The outer section of a robot finger consists of two equal side plates with a fingertip clamped between them. Design the plate; at two per finger and three fingers per hand we use 180 a year.

Put the origin at the joint to the inner section, with x toward the tip. The joint is a 3 mm dowel held elsewhere, on which the plate turns. A tie bar pulls at x = 0, y = −10 mm, on a 3 mm dowel that the plates hold. The fingertip's tang is 10 mm wide and starts at x = 23 mm; two 3 mm dowels at x = 27 and 34 mm fix it for good. Its shoulder stands at x = 38 mm.

Between the tang's side and the inner section's plates there is 2.7 mm for each plate. The tip presses with 30 N, 53 mm from the joint, and the tie answers with 160 N.

With 2.7 mm available, the plate is 2.5 mm thick and keeps 0.2 mm of play. It is a flat profile, so it is laser-cut from 7075 and only the pin holes need finishing.

The outline follows the forces. A bar tapers from 5.5 mm radius at the joint to 5 mm near the tip and ends 0.5 mm short of the tip's shoulder. A short arm of 4 mm end radius leads down to the tie.

The joint hole is 3.1 mm and turns freely. The other three are 2.99 mm, so their dowels sit tight. The two tip holes must line up in three pieces at once, so they are reamed to size with plates and tang clamped together.

A 3.5 mm hole at x = 14 mm lightens the plate. Bending is greatest at the joint hole: 30 N × 53 mm over about 99 mm³ for the pair, or 16 MPa.

The part in CadQuery (millimetres):

```python
"""Second phalanx."""

import math
import cadquery as cq

TIE_END = (0, -10)
FINGER_PLATE = 2.5
TIP_AT = 38
PIN_D = 3
PIN_HOLE = 3.1


def polar(r, angle, centre=(0, 0)):
    return centre[0] + r * math.cos(math.radians(angle)), centre[1] + r * math.sin(math.radians(angle))


TIP_PINS = [(TIP_AT - 11, 0), (TIP_AT - 4, 0)]


def taper(a, ra, b, rb):
    """Two circles and the tangents between them."""
    way, lean = math.degrees(math.atan2(b[1] - a[1], b[0] - a[0])), math.degrees(math.acos((ra - rb) / math.dist(a, b)))
    p = [polar(r, way + t, c) for c, r, t in ((a, ra, lean), (a, ra, 180), (a, ra, -lean), (b, rb, -lean), (b, rb, 0), (b, rb, lean))]
    return (
        cq.Workplane("XY")
        .moveTo(*p[0])
        .threePointArc(p[1], p[2])
        .lineTo(*p[3])
        .threePointArc(p[4], p[5])
        .close()
    )


def pinned(d):
    """Reamed under size, so that an m6 dowel is 0.02 tight."""
    return d - 0.01


plate = (
    taper((0, 0), 5.5, (TIP_AT - 5.5, 0), 5).extrude(FINGER_PLATE)
    .union(taper((0, 0), 5.5, TIE_END, 4).extrude(FINGER_PLATE))
)

result = (
    plate.faces(">Z").workplane(origin=(0, 0, 0))
    .pushPoints([(14, 0)]).hole(2 * 1.75)
    .pushPoints([TIE_END] + TIP_PINS).hole(pinned(PIN_D))
    .pushPoints([(0, 0)]).hole(PIN_HOLE)
)
```
